The rider's palm drives a shock pump through this part, and the fingers pull it back.

- It screws onto a handle stem: an M6 x 0.75 stud 8.5 mm long, its first 1.5 mm relieved, with a 9.5 mm shoulder that has a 0.5 mm chamfer.
- Push on the end: up to 200 N, repeated a hundred times or more in a session.
- Pull from beneath: up to 200 N.
- Palm surface: at least 25 mm across, with no edge that hurts.
- Bar for it may be no thicker than 32 mm.
- Length beyond the shoulder: 16 mm at most.
- Light, and fit for rain and sweat.
- 50,000 a year.

The palm sets the shape. The knob is 29.5 mm across, so 200 N spreads to about 0.3 MPa, and it still comes from bar under 32 mm. A dome of 35 mm radius runs smoothly into a 4.5 mm rim, with no edge under the hand.

The underside slopes in from the rim to an 11.5 mm hub, which gives the fingers something to hook behind on the pull. The hub's face covers the stem's 9.5 mm shoulder and seats on it.

The length is 13.5 mm. The M6 x 0.75 thread is tapped 9.7 mm deep to clear the 8.5 mm stud, and the drill's point stops 1.0 mm under the dome.

Aluminium 6061 keeps the weight down. Underside, rim and thread are turned on the bar, then the dome in soft jaws. All the curves suit a round-nosed tool. Polishing and black anodising finish it for wet hands.

The part in CadQuery (millimetres):

```python
"""Knob."""

import math
import cadquery as cq

DRILL_UNDER = 0.8  # tap drill under a fine thread
KNOB_THREAD = 6
KNOB_TAP_L = 9.7
KNOB_DRILL_L = 10.9
KNOB_D, KNOB_L, KNOB_HUB_D, KNOB_RIM_R, KNOB_DOME_R, KNOB_SLOPE = 29.5, 13.5, 11.5, 4.5, 35, 12


def point_length(d):
    return d / 2 / math.tan(math.radians(59))


def tapped(d, tap_l, drill_d, drill_l):
    """Blind tapped hole, up from z = 0, that ends in the drill's point."""
    return (
        cq.Workplane("XZ")
        .polyline(
            [
                (0, 0),
                (d / 2, 0),
                (d / 2, tap_l),
                (drill_d / 2, tap_l),
                (drill_d / 2, drill_l),
                (0, drill_l + point_length(drill_d)),
            ]
        )
        .close()
        .revolve(360, (0, 0, 0), (0, 1, 0))
    )


dome_angle = math.asin((KNOB_D / 2 - KNOB_RIM_R) / (KNOB_DOME_R - KNOB_RIM_R))
slope = math.radians(KNOB_SLOPE)
dome_z = KNOB_L - KNOB_DOME_R  # centre of the dome
rim_x = KNOB_D / 2 - KNOB_RIM_R  # centre of the rim
rim_z = dome_z + (KNOB_DOME_R - KNOB_RIM_R) * math.cos(dome_angle)

knob = (
    cq.Workplane("XZ")
    .moveTo(0, KNOB_L)
    .threePointArc(
        (KNOB_DOME_R * math.sin(dome_angle / 2), dome_z + KNOB_DOME_R * math.cos(dome_angle / 2)),
        (KNOB_DOME_R * math.sin(dome_angle), dome_z + KNOB_DOME_R * math.cos(dome_angle)),
    )
    .threePointArc(
        (KNOB_D / 2, rim_z),
        (rim_x + KNOB_RIM_R * math.sin(slope), rim_z - KNOB_RIM_R * math.cos(slope)),
    )
    .tangentArcPoint((KNOB_HUB_D / 2, 0), relative=False)
    .lineTo(0, 0)
    .close()
    .revolve(360, (0, 0, 0), (0, 1, 0))
    .cut(tapped(KNOB_THREAD, KNOB_TAP_L, KNOB_THREAD - DRILL_UNDER, KNOB_DRILL_L))
)

result = knob
```
